A window lock drives one rod up and one down from a central pinion. Both are to be alike: 600 a year. Lengths run from the pinion's axis, in the locked position.

- Pinion: module 1.5, 18 teeth, 20°, 8 wide; turns 90°.
- Lock case: the rod's way is 8.3 wide, centred 16 from the axis, and ends 40 behind it, in corners of 3.5 radius. A slot over the way, 4.4 wide, from 16.8 to 42, is there to end the travel.
- Guides: eyes 8.6 square at 270 and 670.
- Leaf's edge: 730. Unlocked, nothing may stand past it.
- Keeper: 732 to 748. Its roof falls 5° outward, from 7.65 to 6.25 above the guides' floor.

The rod must catch a leaf standing 3.5 mm ajar and draw it home. Wind then puts 215 N on it at the keeper, across its length; a hard pull on the handle puts 593 N along it. Outdoor air, hand-operated.

Bending at the keeper sizes the section. From the last guide to the contact is 66 mm, so 215 N makes 14.2 N m, or 166 MPa in an 8 mm square bar. Bright drawn C45 carries that, comes to size and needs only sawing, tooth cutting, drilling and grinding before zinc plating.

The rod is 763 mm long and ends flush with the keeper's far side at 748. A quarter turn withdraws it 21.2 mm, to 3 mm inside the leaf's edge, while its tail stays 3.8 mm clear of the end of the way and 0.3 mm short of where the way's corners begin to round. The pinion's teeth enter eight tooth gaps over that travel; the rod has ten, so one is spare at each end.

The tip has two ground faces. A 25 degree lead-in on the last 8.6 mm gets under the keeper's roof when the leaf is ajar. It leaves the rod's end 3 mm high, because the eyes let the rod lift 0.6 mm, and the tip 0.65 mm: an end 4 mm high would then pass under the 7.65 mm roof only up to 3.0 mm ajar, 0.5 mm short of the need. At 3 mm high it does so up to 4.0 mm, and the 0.5 mm to spare covers the paint on leaves and frame, which holds the shut leaf about 0.3 mm out. Behind it a 5 degree wedge matches the roof and holds by friction. A 4 mm hole at 40 mm takes a spring pin, which meets the slot's ends and stops the rod both ways.

CAD program (CadQuery, mm):

```python
"""Bolt rod. Square bar along y, with rack teeth toward -x. The pinion meshes at y = 0 when it is locked."""

from math import pi, radians, tan
import cadquery as cq

RAIL = 70
BOTTOM_RAIL = 80
PANEL_H, LOUVRE_H, GLAZED_H = 225, 300, 645
LOUVRE_Z = BOTTOM_RAIL + PANEL_H + RAIL
GLAZED_Z = LOUVRE_Z + LOUVRE_H + RAIL
LEAF_H = GLAZED_Z + GLAZED_H + RAIL
MODULE = 1.5
PRESSURE = 20
ROD = 8
ROD_TAIL = 15
ROD_OUT = 18
TIP_DROP, TIP_ANGLE = 5, 25  # the lead-in catches the keeper while the leaf is still 3.5 ajar, even if the rod lifts in the guides' eyes
WEDGE_L, WEDGE_ANGLE = 20, 5  # self-locking
RACK_GAPS = range(-2, 8)
STOP_D = 4
STOP_Y = 40
PITCH = pi * MODULE
ROD_REACH = LEAF_H / 2 + ROD_OUT

# the lead-in runs back from the tip until it meets the wedge
wedge_slope, tip_slope = tan(radians(WEDGE_ANGLE)), tan(radians(TIP_ANGLE))
tip_l = (TIP_DROP - WEDGE_L * wedge_slope) / (tip_slope - wedge_slope)

rod = (
    cq.Workplane("YZ")
    .polyline([
        (-ROD_TAIL, -ROD / 2),
        (ROD_REACH, -ROD / 2),
        (ROD_REACH, ROD / 2 - TIP_DROP),
        (ROD_REACH - tip_l, ROD / 2 - TIP_DROP + tip_l * tip_slope),
        (ROD_REACH - WEDGE_L, ROD / 2),
        (-ROD_TAIL, ROD / 2),
    ])
    .close()
    .extrude(ROD / 2, both=True)
    .faces(">Z")
    .workplane(origin=(0, STOP_Y, 0))
    .hole(STOP_D)
)

deep, lean = 2.25 * MODULE, tan(radians(PRESSURE))
mouth = PITCH / 2 + 2 * MODULE * lean
root = mouth - 2 * deep * lean
gap = (
    cq.Workplane("XY")
    .polyline([
        (-ROD / 2, -mouth / 2),
        (deep - ROD / 2, -root / 2),
        (deep - ROD / 2, root / 2),
        (-ROD / 2, mouth / 2),
    ])
    .close()
    .extrude(ROD / 2, both=True)
)
for i in RACK_GAPS:
    rod = rod.cut(gap.translate((0, i * PITCH, 0)))

result = rod
```
